Needed: 2,000 handles a year, for lifting a hot, loaded grill grate with one hand. Distances are from the outer face of the grate's end strip.

- An M4 rod stands out 109 mm from the strip, square to it. The strip is 15 mm high, and the rod is at mid-height.
- It takes a sleeve nut at the far end: body 5 mm across and 15 mm long, the inner 12 mm threaded; head 9 × 2 mm, over a washer 10 mm across and 0.5 mm thick. The head must not stand proud.
- Two pins, 2.5 mm across, stand out 17.5 mm, 5.5 mm either side of the rod.
- A steel ferrule, 18 mm outside, 16 mm inside and 7 mm long, is to sit against the strip and keep the handle's end from splitting.
- Loads: 3.8 Nm of bending at the strip, and 0.6 Nm of roll.
- It must stay cool enough to hold, with a secure grip.

Beech insulates, turns cleanly and feels right in the hand, so the handle is turned from beech rod, drilled and oiled.

The rod runs through a 5.2 mm bore, wide enough for the nut's body too, and clamps the handle end to end. No thread is cut in wood. A well 10.5 mm across and 3 mm deep sinks washer and head by 0.5 mm. At 120 mm overall, 6.5 mm of thread engages, with 5.5 mm to spare as the wood shrinks.

The neck is 16.1 mm, a press fit in the ferrule, and ends 1 mm short, so that steel and not wood bears on the strip. The ferrule overhangs the strip above and below, so bending tips it over the strip's edge, 7.5 mm from the rod's axis, and pulls the rod with 3,800 / 7.5 = 507 N. The roll puts 600 / 11 = 55 N on each pin. The pins press into 2.4 mm holes, 16.5 mm deep, and the ferrule backs the thin wood outside them.

A 26 mm collar keeps the hand off the hot end, a 22 mm waist takes the fingers, and a 29 mm belly fills the palm. Smooth arcs join them.

The part in OpenSCAD (millimetres):

```openscad
// Grate handle. The grate's strip lies at z = 0.

$fn = 96;

BAR = 2.5;  // grate strips, which the handle twists when a full grate is lifted
PIN_L = 20;
DRILL_POINT = 118;
FERRULE_D = 18;
SHOULDER_D = 20;
FERRULE_L = 7;
COLLAR_D = 26;
COLLAR_AT = 16;
WAIST_D = 22;
WAIST_AT = 46;
BELLY_D = 29;
BELLY_AT = 95;
END_D = 16;
HANDLE_L = 120;
// the ferrule is pressed on the neck, and the shoulder clamps it to the strip
FERRULE_WALL = 1;
NECK_TIGHT = 0.1;
NECK_SHORT = 1;
PIN_PITCH = 11;
PIN_SEAT = 2.4;
// the centre rod runs through to a sunk sleeve nut
ROD_BORE = 5.2;
NUT_WELL = 10.5;
NUT_WELL_DEPTH = 3;
NECK_D = FERRULE_D - 2 * FERRULE_WALL + NECK_TIGHT;
PIN_DEPTH = PIN_L - BAR - NECK_SHORT;

ARC_STEPS = 16;
EPS = 0.01;

// A drilled blind hole, with the drill's point.
module pilot(d, depth) {
    rotate_extrude()
        polygon([
            [0, -EPS],
            [d / 2, -EPS],
            [d / 2, depth],
            [0, depth + d / 2 / tan(DRILL_POINT / 2)]
        ]);
}

function reverse(v) = [for (i = [len(v) - 1 : -1 : 0]) v[i]];

// Points between p and q, on the arc that is upright at p.
function upright_arc(p, q) =
    let (
        d = q - p,
        r = (d * d) / (2 * d.x),
        sweep = asin(d.y / r)
    )
    [for (i = [1 : ARC_STEPS - 1])
        let (a = sweep * i / ARC_STEPS)
        p + r * [1 - cos(a), sin(a)]];

// Points between p and q, on two equal arcs that are upright at p and at q.
function s_curve(p, q) =
    let (mid = (p + q) / 2)
    concat(upright_arc(p, mid), [mid], reverse(upright_arc(q, mid)));

shoulder = [SHOULDER_D / 2, FERRULE_L];
collar = [COLLAR_D / 2, COLLAR_AT];
waist = [WAIST_D / 2, WAIST_AT];
belly = [BELLY_D / 2, BELLY_AT];
end = [END_D / 2, HANDLE_L];

module handle_profile() {
    polygon(concat(
        [[0, NECK_SHORT], [NECK_D / 2, NECK_SHORT], [NECK_D / 2, FERRULE_L], shoulder],
        // the arc under the collar is upright where it meets the collar
        reverse(upright_arc(collar, shoulder)),
        [collar],
        s_curve(collar, waist),
        [waist],
        s_curve(waist, belly),
        [belly],
        upright_arc(belly, end),
        [end, [0, HANDLE_L]]
    ));
}

module handle() {
    difference() {
        rotate_extrude()
            handle_profile();

        translate([0, 0, NECK_SHORT - EPS])
            cylinder(d = ROD_BORE, h = HANDLE_L - NECK_SHORT + 2 * EPS);
        translate([0, 0, HANDLE_L - NUT_WELL_DEPTH])
            cylinder(d = NUT_WELL, h = NUT_WELL_DEPTH + EPS);

        for (x = [-PIN_PITCH / 2, PIN_PITCH / 2])
            translate([x, 0, NECK_SHORT])
                pilot(PIN_SEAT, PIN_DEPTH);
    }
}

handle();
```
